- Bare side plate of a knife unit that hooks on to a second unit, 0.15 mm away, and slides off it.
- Datum: nose; x to tail, y to back.
- Outline common to all plates: curve (0.7,7.2) (15,8.1) (35,9.3) (56,10) (75,9.4) (88,8) (95,6.4) (100,2.3) (101.6,-3) (99.7,-8) (95.5,-11.3); arcs through (70,-9.1) to (45.6,-9.7), (25,-7.1) to (1,-6.4), (0,0.5) to start. Corners R4 tail, R10 mid-belly, R1 nose.
- Pins ending flush on the bare face: 2.9 mm at (7,-1.5), (97.3,-2); 2.4 mm at (56,6).
- Carries a stud, 1.9 mm shank, at (33,-1.3), flush on the blade side.
- Holds the other unit's stud (neck 3, head 5) at (87,1.3); frees it at (91,1.3).
- A sprung dimple, 2.4 mm at its base, clicks in at (56,-2.5) and (60,-2.5).
- Pivot load 270 N.
- Damp, sandy; 60,000 yearly.

Both faces of this plate are working faces: the blade rubs one and the other unit slides on the other. Only the stud's neck and head may stand proud, so every pin and the stud's tail sit in 90° countersinks. The deepest goes 0.6 mm into the 1 mm plate.

The keyhole has a 3.2 mm slot for the 3 mm neck and a 5.4 mm eye for the 5 mm head, 4 mm apart. At rest the head's centre is then 1.3 mm past the rim of the eye, so it cannot pull through. Two 2.4 mm holes, also 4 mm apart, take the dimple at each end of the slide.

Hard-rolled 301 strip is blanked and pierced in one tool. It is hard enough for the sliding dimple, does not rust and needs no heat treatment that could bend it. Even on the 0.4 mm of straight hole left under the countersink, the pivot load gives only 270/(2.9 × 0.4) ≈ 233 MPa.

The part in FreeCAD (millimetres):

```python
"""Knife stud liner."""

import math

import FreeCAD as App
import Part
from FreeCAD import Vector

LENGTH = 101.6
BACK = [(0.7, 7.2), (15, 8.1), (35, 9.3), (56, 10), (75, 9.4), (88, 8), (95, 6.4), (100, 2.3), (LENGTH, -3), (99.7, -8), (95.5, -11.3)]
REAR_BELLY = [BACK[-1], (70, -9.1), (45.6, -9.7)]
FRONT_BELLY = [REAR_BELLY[-1], (25, -7.1), (1, -6.4)]
NOSE = [FRONT_BELLY[-1], (0, 0.5), BACK[0]]
CORNERS = [(BACK[0], 1), (BACK[-1], 4), (REAR_BELLY[-1], 10), (FRONT_BELLY[-1], 1)]
LINER_T = 1
END_PIN = (2.9, 3, 4.2)
CENTRE_PIN = (2.4, 2.5, 3.2)
STUD_RIVET = (1.9, 2, 2.8)
CENTRE = (56, 6)
PIVOT, REAR = (7, -1.5), (97.3, -2)  # the blade turns on the pivot pin
FRAME_PINS = [(PIVOT, END_PIN), (CENTRE, CENTRE_PIN), (REAR, END_PIN)]
FRONT_STUD, REAR_STUD, TRAVEL = (33, -1.3), (87, 1.3), 4
KEY_EYE_D = 5.4
KEY_SLOT_W = 3.2
TONGUE_ROOT = (38, -2.5)
DIMPLE_AT, DIMPLE_TOP, DIMPLE_H = (TONGUE_ROOT[0] + 18, TONGUE_ROOT[1]), 1.6, 0.4
DIMPLE_D = DIMPLE_TOP + 2 * DIMPLE_H


def round_corner(before, after, radius):
    """The arc that rounds the corner between two edges of a clockwise outline, and where along them it starts and ends."""
    up = Vector(0, 0, 1)
    start, end = before.LastParameter, after.FirstParameter
    for _ in range(60):
        p, speed_p = before.getD1(start)
        q, speed_q = after.getD1(end)
        along_p, along_q = Vector(speed_p).normalize(), Vector(speed_q).normalize()
        centre = p + along_p.cross(up) * radius
        gap = q + along_q.cross(up) * radius - centre
        turn = along_p.cross(along_q).z
        start += gap.cross(along_q).z / turn / speed_p.Length
        end += gap.cross(along_p).z / turn / speed_q.Length
    middle = centre + ((p + q) * 0.5 - centre).normalize() * radius
    return Part.Arc(p, middle, q).toShape(), start, end


def handle_outline():
    back = Part.BSplineCurve()
    back.interpolate([Vector(*point) for point in BACK])
    curves = [back]
    for arc in (REAR_BELLY, FRONT_BELLY, NOSE):
        curves.append(Part.Arc(*(Vector(*point) for point in arc)))

    # each edge starts at the corner of the same index
    rounds = [round_corner(curves[i - 1], curves[i], radius) for i, (_, radius) in enumerate(CORNERS)]
    outline = []
    for i, curve in enumerate(curves):
        arc, _, start = rounds[i]
        _, end, _ = rounds[(i + 1) % len(rounds)]
        outline += [arc, curve.toShape(start, end)]
    return Part.Wire(outline)


STUD_SINKS = [(FRONT_STUD, STUD_RIVET, 1), *((*pin, -1) for pin in FRAME_PINS)]
STUD_HOLES = [(DIMPLE_AT[0] + slid, DIMPLE_AT[1]) for slid in (0, TRAVEL)]  # the dimple clicks in at both ends of the slide


def keyhole(stud, way):
    """The slot that holds a stud, and the eye that frees it: toward the nose (way -1) or the tail (1)."""
    x, y = stud
    slot_r, eye_r = KEY_SLOT_W / 2, KEY_EYE_D / 2
    eye_x = x + way * TRAVEL
    neck_x = eye_x - way * math.sqrt(eye_r**2 - slot_r**2)
    z = -LINER_T
    slot_top, slot_bottom = Vector(x, y + slot_r, z), Vector(x, y - slot_r, z)
    neck_top, neck_bottom = Vector(neck_x, y + slot_r, z), Vector(neck_x, y - slot_r, z)
    outline = Part.Wire([
        Part.Arc(slot_top, Vector(x - way * slot_r, y, z), slot_bottom).toShape(),
        Part.LineSegment(slot_bottom, neck_bottom).toShape(),
        Part.Arc(neck_bottom, Vector(eye_x + way * eye_r, y, z), neck_top).toShape(),
        Part.LineSegment(neck_top, slot_top).toShape(),
    ])
    return Part.Face(outline).extrude(Vector(0, 0, 2 * LINER_T))


half = Part.Face(handle_outline()).extrude(Vector(0, 0, LINER_T / 2))
part = half.fuse(half.mirror(Vector(0, 0, 0), Vector(0, 0, 1))).removeSplitter()

for x, y in STUD_HOLES:
    part = part.cut(Part.makeCylinder(DIMPLE_D / 2, 2 * LINER_T, Vector(x, y, -LINER_T)))
part = part.cut(keyhole(REAR_STUD, 1))

for (x, y), (_, hole, head), face in STUD_SINKS:
    shank = Part.makeCylinder(hole / 2, 2 * LINER_T, Vector(x, y, -LINER_T))
    sink = Part.makeCone(head / 2, 0, head / 2, Vector(x, y, face * LINER_T / 2), Vector(0, 0, -face))
    part = part.cut(shank).cut(sink)

result = part
Part.show(result)
```
